Three motors in each robot carry a gear on a 32 mm shaft, and one central M10 screw pulls that gear against the shaft's collar. I need the piece between screw and gear.

Datum is the gear's end face. The shaft stops 2 mm below it, so the piece spans the bore, which opens to 33 mm at its chamfer and has a 10 mm keyway on one side. Around the face the gear is recessed to 42 mm diameter. The screw's head is 16 mm across, and its full preload is 45 kN. The motors reverse all day and the screw must not lose its tension, so lasting sag is not allowed. The place is inside a greased gear room. We fit 4,500 a year.

This is a washer that works as a round bridge: the head pushes at about 13.5 mm diameter and the gear supports it at about 36.5 mm.

The moment is 45,000 × 11.5 / 2π = 82,000 N·mm per radian. An 11 mm hole and 40 mm outside leave a section 14.5 mm wide. At 8 mm thick, a fully yielded section would need only 82,000 × 4 / (8² × 14.5) = 355 MPa. At 5 mm it would need about 900 MPa, above the 650 to 750 MPa at which tempered bar of this size yields. The hole's edge is stressed well above the average and may bed in at first tightening.

I turn it from tempered 42CrMo4 bar, so no heat treatment follows. The 40 mm outside leaves 1 mm all round in the recess and bears on a 3.5 mm ring of the gear. One outer edge has a 0.5 mm chamfer; the sharp side goes on the gear, for full contact.

The part in OpenSCAD (millimetres):

```openscad
// Main end washer.

$fn = 96;

LEAD = 0.5;

hole = 11;
d = 40;
t = 8;

module end_washer_section() {
    polygon([
        [d / 2, 0],
        [d / 2, t - LEAD],
        [d / 2 - LEAD, t],
        [hole / 2, t],
        [hole / 2, 0]
    ]);
}

rotate_extrude() end_washer_section();
```
